- Closes the gap where an aluminium arm enters a drone's plastic body.
- Datum: the arm's axis at the wall's outer face; x points outward.
- The arm is eight-sided, 30 mm wide and 38 high, with 14 mm flats at top and bottom, 16 mm flats at the sides and 1.5 mm corner radii.
- The wall is 2.2 mm thick. Its opening follows the arm's shape and is 42 mm high. Its sides taper at 33°, from 34.6 mm apart at the outer face to 31.7 at the inner.
- The seal is in place before the arm is pushed in from outside, by about 80 mm. It must not be carried along.
- Spray, washing water, dust, sun, vibration.
- 12,000 a year, six to a drone.

Pushing the arm in drags the seal inward, so the shape has to resist that. The plug fills the tapered opening, which narrows inward, and the drag wedges it tighter. A lip 1.5 mm thick overlaps the wall's outer face by 0.4 to 0.8 mm and gives a second stop.

The bore follows the arm's section 0.45 mm inside it, so the rubber is squeezed on all eight sides. The plug is 2.5 mm long and passes right through the 2.2 mm wall.

EPDM stands sun, water and water-based sprays. The seal is compression moulded and parted under the lip, where it is nearly at its widest; the plug's taper serves as draft. No glue is needed, so a worn seal can be changed with the arm out.

CAD program (build123d, mm):

```python
"""Arm seal. Here Z, not x, points outward along the arm, from the wall's outer face; Y points up."""

import math
from build123d import *

BODY_WALL = 2.2
SEAL_T, SEAL_LIP, SEAL_SQUEEZE, PORT_FLARE = 2, 1.5, 0.45, 33
ARM_W = 30
ARM_H = 38
ARM_FLAT_TOP = 14
ARM_FLAT_SIDE = 16
ARM_CORNER = 1.5


def tan(angle):
    return math.tan(math.radians(angle))


def both_sides(half):
    """An outline from its +Y half."""
    return [*half, *((x, -y) for x, y in reversed(half) if y)]


def inset(points, by):
    """An anticlockwise outline with each of its edges moved inward."""
    moved = []
    for a, b, c in zip(points[-1:] + points[:-1], points, points[1:] + points[:1]):
        u, v = (Vector(b) - Vector(a)).normalized(), (Vector(c) - Vector(b)).normalized()
        shift = Vector(-u.Y - v.Y, u.X + v.X) * (by / (1 + u.dot(v)))
        moved.append((b[0] + shift.X, b[1] + shift.Y))
    return moved


def arm_section(grow=0):
    quarter = [(ARM_W / 2, ARM_FLAT_SIDE / 2), (ARM_FLAT_TOP / 2, ARM_H / 2)]
    return inset(both_sides(quarter + [(-y, z) for y, z in reversed(quarter)]), -grow)


def outline(points, plane=Plane.XY, corner=0):
    with BuildSketch(plane) as sketch:
        Polygon(*points, align=None)
        if corner:
            fillet(sketch.vertices(), corner)
    return sketch.sketch


def lofted(levels, plane=Plane.XY, mode=Mode.ADD):
    """A feature with straight sides through outlines, each given as (height, points)."""
    loft([outline(points, plane.offset(height)) for height, points in levels], ruled=True, mode=mode)


def port_section(x):
    """An arm's opening so far outside the wall's face; its sides flare, as a lead-in and a seat for the seal."""
    return [(y + math.copysign(1, y) * (0.3 + x * tan(PORT_FLARE)), z) for y, z in arm_section(SEAL_T)]


with BuildPart() as seal:
    extrude(outline(arm_section(SEAL_T + SEAL_LIP / 2), corner=2), SEAL_LIP)
    lofted([(z, port_section(z)) for z in (-BODY_WALL - 0.3, 0)])
    extrude(outline(arm_section(-SEAL_SQUEEZE), corner=ARM_CORNER), 5, both=True, mode=Mode.SUBTRACT)

result = seal.part
```
